- Front half of a toy drone's small tilting camera. Datum: pivot axis along x; z forward, y up (mm).
- Camera module, fitted from behind and glued: base 8 × 8 × 2.2, then a barrel 7 across × 1.6, then a lens 5 across × 0.8.
- Rear half meets it at z 0, with two pegs 1.3 across and 2.5 long at x ±6. The halves are glued.
- Fixed cheeks: inner faces at x ±10.9, bearing holes 4.2 across in walls up to 1.1 thick, whose far faces lean out to x ±12.2 at the rim. Behind them is a hollow of radius 4.1, closed at x ±14.95.
- An O-ring 4 × 1 at each end, squeezed to 0.75 against that closed end, holds the setting.
- Tilt 0 to 45° down. A fixed block in each hollow, outside radius 2.1 and ending at x ±13.2, reaches from straight down to 45° forward and must stop it at 45°.
- Knocks and thumb pressure; indoor use.
- 200,000 a year.

Glue, a stiff pivot and a tidy face suggest ABS, moulded with 1.1 mm walls. The half parts at its rim, straight through the trunnions, so half of each trunnion is moulded with it and no slides are needed.

The body is 21.2 mm wide, which leaves 0.3 mm to each cheek. The module's barrel stops against the inside of the face at z 9.4. Its base is guided by an 8.2 mm square pocket. The lens ends 0.3 mm behind the outer face, so it is spared when the nose hits something. The opening flares from 5.2 to 6.2 mm to keep its edge out of the picture.

Each trunnion is 4 mm across. A flange at x 14.2 leaves 0.75 mm for the O-ring. Inboard of it, a sector of 3.8 mm radius runs from straight up to straight ahead; its forward edge meets the block after 45°. From x 12.2 the sector would clear the leaning wall of the cheek by only 0.015 mm at its rim, less than the scatter of mouldings, so it would rub. It therefore starts at x 12.3, clears by 0.11 mm and still meets the block over 0.9 mm. The rear half carries the rest of the sector, and its designer is asked to start that at x 12.3 too. Peg holes 1.5 mm across at their mouth leave room for glue. For the pegs alone, 3.2 mm of depth would do, but pillars with 1.1 mm walls would then be solid and 3.9 mm across where they join the 1.1 mm face, and would leave sink marks outside. So the holes are cored on to z 9.4, with a slight taper to free the core, and the pillars are 2.9 mm across at the face, with walls of about 0.7 mm. A solid surround to the pocket would sink too: its sides would be as thick as the face, and the skin above and below it up to 2.3 mm. Instead, two ribs on each of its four sides guide the module, 0.7 mm thick and 1 mm clear of the pillars, and the skin between them is 1.4 mm at most. Ribs and pillar walls stay under two thirds of the face's thickness, which keeps sinks faint.

CAD program (CadQuery, mm):

```python
"""Camera front. Looks along z, with y up."""

import math
import cadquery as cq

HARD_WALL = 1.1
FINE_DRAFT = 0.5  # ribs, bosses and bores
SLIP = 0.2
TRUNNION_D = 4
STOP_R = 3.8
STOP_X = (12.3, 13.4)  # starts 0.11 clear of the cheek's leaning wall
RING_CORD, FRICTION_R, FRICTION_X = 1, 3.2, 14.95  # an O-ring on each trunnion lies between its flange and the cheek's end wall
FRICTION_GAP = 0.75 * RING_CORD  # each ring presses with about 8 N; the two hold 12 N mm
FLANGE_X = FRICTION_X - FRICTION_GAP
CAMERA_FRONT = [(0, 21.2, 13, 3), (6.5, 20.9, 12.7, 2.9), (10.5, 16.8, 10.4, 2.4)]
CAMERA_PEG_X = 6
PEG_D = 1.5
MODULE_SIZE = 8
BARREL_L = 1.6
LENS_D = 5
MODULE_POCKET = MODULE_SIZE + SLIP
RIB_T, RIB_L, RIB_OFF = 0.7, 1.5, 2.8  # two on each side of the pocket: thickness, length, and offset from the side's middle


def slope(angle):
    return math.tan(math.radians(angle))


def pair(x, y):
    return [(x, y), (-x, y)]


def pin(d, tip, root, at=((0, 0),), draft=FINE_DRAFT):
    """A round boss or cored hole along z, d across at its tip and growing toward its root."""
    height = abs(root - tip)
    radii = (d / 2, d / 2 + height * slope(draft))
    cone = cq.Solid.makeCone(*(radii if tip < root else radii[::-1]), height)
    return cq.Workplane("XY", origin=(0, 0, min(tip, root))).pushPoints(at).eachpoint(cone)


def pad(length, width, root, tip, at=((0, 0),), draft=FINE_DRAFT):
    """Ribs, pads or pockets along z, length x width at their root and shrinking toward their tip."""
    return cq.Workplane("XY", origin=(0, 0, root)).pushPoints(at).rect(length, width).extrude(tip - root, taper=draft)


def camera_body(rows, wall=0.0):
    """A half of the housing along z, from its open side; with wall, the room in it. Its long edges are chamfered, and blend into its sides."""
    sections = []
    for k, (at, wide, high, edge) in enumerate(rows):
        section = (
            cq.Sketch()
            .rect(wide - 2 * wall, high - 2 * wall)
            .vertices()
            .chamfer(edge - 0.6 * wall)
            .reset()
            .vertices("<X or >X")
            .fillet(0.8 * edge - 0.6 * wall)
        )
        sections.append(section.moved(cq.Location((0, 0, at - wall * k / (len(rows) - 1)))))
    lower = cq.Workplane("XY").placeSketch(*sections[:2]).loft()
    upper = cq.Workplane("XY").placeSketch(*sections[1:]).loft()
    return lower.union(upper)


def trunnions(sector):
    """Half of each trunnion, of its friction flange, and of its stop sector, which runs from straight up toward the half's closed end.."""
    start, tip, radius = CAMERA_FRONT[0][1] / 2 - 0.6, FLANGE_X + 0.6, TRUNNION_D / 2
    stub = (
        cq.Workplane("XY")
        .polyline([(start, 0), (tip, 0), (tip, radius), (FLANGE_X, radius), (FLANGE_X, FRICTION_R), (STOP_X[1], FRICTION_R), (STOP_X[1], radius), (start, radius)])
        .close()
        .revolve(180, (0, 0, 0), (1, 0, 0))
    )
    stop = (
        cq.Workplane("XY")
        .polyline([(STOP_X[0], 0), (STOP_X[1], 0), (STOP_X[1], STOP_R), (STOP_X[0], STOP_R)])
        .close()
        .revolve(sector, (0, 0, 0), (1, 0, 0))
    )
    return stub.union(stop).mirror("YZ", union=True)


face = CAMERA_FRONT[-1][0] - HARD_WALL
reach, rib_tip = (MODULE_POCKET + RIB_L) / 2 - 0.03, face - BARREL_L - 1.6  # their draft opens the pocket to its full size at its mouth
room = (
    camera_body(CAMERA_FRONT, HARD_WALL)
    .cut(pad(RIB_L, RIB_T, face, rib_tip, at=pair(reach, RIB_OFF) + pair(reach, -RIB_OFF)))
    .cut(pad(RIB_T, RIB_L, face, rib_tip, at=pair(RIB_OFF, reach) + pair(RIB_OFF, -reach)))
    .cut(pin(PEG_D + 1.2, 0, face, at=pair(CAMERA_PEG_X, 0)))  # thin-walled, to spare the face sink marks
)
front = (
    camera_body(CAMERA_FRONT)
    .faces(">Z")
    .edges()
    .fillet(0.6)
    .union(trunnions(90))
    .cut(room)
    .cut(pin(LENS_D + 0.2, face, face + HARD_WALL, draft=25))
    .cut(pin(PEG_D - 0.08, face, 0, at=pair(CAMERA_PEG_X, 0), draft=0.25))  # PEG_D across at its mouth
)

result = front
```
